A pneumatic cylinder lies inside a square steel arm and pulls a rope block. This piece holds its front end to the arm. Distances count from the cylinder's front face, on its axis.

- Cylinder: four M10 tapped holes on a 50 mm square; a boss 40 mm in diameter stands 13 mm forward, with the rod in it.
- Arm: 94 mm square inside, 3 mm wall. It may be 1.4 mm under size, and its weld seam stands 1.5 mm high inside the top. Each wall has a 13.5 mm hole on its centre line, 8 mm ahead of the face.
- A moving plate comes back to 18 mm from the face.
- Pull: 2.95 kN, always toward the tip.
- The unit slides in from the tip and must come out again. 80 a year.

The worst tube leaves 46.3 - 1.5 = 44.8 mm from its axis to the seam. A square of 89 mm, or 44.5 mm to each side, therefore always slides in. Its 6 mm corners clear those of the tube.

Four M8 screws go into the edges through the wall holes, and their 13 mm heads stay in the walls as keys. Each takes 2,950 / 4 = 740 N, which presses the 3 mm wall with 740 / (13 × 3) = 19 MPa. The pull never reverses, so the play in the holes does no harm.

Thickness is bounded by the moving plate at 18 mm. At 16 mm it leaves 2 mm, and the edge threads sit in the middle. The M10 heads sink into counterbores 10.5 mm deep, so nothing stands out to be struck. A 40.2 mm bore centres on the boss.

It is milled from 6061 plate, and the edge holes are drilled in a jig so that they meet the arm's.

The part in CadQuery (millimetres):

```python
"""Cylinder flange."""

import math
import cadquery as cq

COARSE = {4: 0.7, 5: 0.8, 6: 1, 8: 1.25, 10: 1.5, 12: 1.75, 16: 2, 20: 2.5}
CLEARANCE = {4: 4.5, 5: 5.5, 6: 6.6, 8: 9, 10: 11, 12: 13.5}  # ISO 273
OUTER_W = 100
OUTER_WALL = 3
OUTER_IN = OUTER_W - 2 * OUTER_WALL
CYLINDER_BOSS = 40
CYLINDER_BOLTS = 50
MOUNT_W = OUTER_IN - 5
MOUNT_T = 16
PLUG_CORNER = 6


def tapped(at, thread, depth):
    """A threaded hole, running along -X; thread is a coarse size. It is drilled three pitches deeper."""
    pitch = COARSE[thread]
    r = round(thread - pitch + 0.001, 1) / 2
    drilled = depth + 3 * pitch
    point = drilled + r / math.tan(math.radians(118 / 2))
    return (
        cq.Workplane("XY", origin=at)
        .polyline([(0, 0), (0, thread / 2), (-depth, thread / 2), (-depth, r), (-drilled, r), (-point, 0)])
        .close()
        .revolve(360, (0, 0), (1, 0))
    )


def tube_plug(w, t):
    """A square that clears the corners inside the outer arm."""
    return cq.Workplane("XY").box(w, w, t, centered=(True, True, False)).edges("|Z").fillet(PLUG_CORNER)


MOUNT_COUNTERBORE, MOUNT_PILOT = (18, 10.5), CYLINDER_BOSS + 0.2
MOUNT_HOLE = tapped((MOUNT_W / 2, 0, MOUNT_T / 2), 8, 16)

flange = (
    tube_plug(MOUNT_W, MOUNT_T)
    .faces(">Z")
    .workplane(origin=(0, 0, MOUNT_T))
    .hole(MOUNT_PILOT)
    .faces(">Z")
    .workplane(origin=(0, 0, MOUNT_T))
    .rarray(CYLINDER_BOLTS, CYLINDER_BOLTS, 2, 2)
    .cboreHole(CLEARANCE[10], *MOUNT_COUNTERBORE)
)
for k in range(4):
    flange = flange.cut(MOUNT_HOLE.rotate((0, 0, 0), (0, 0, 1), k * 90))

result = flange
```
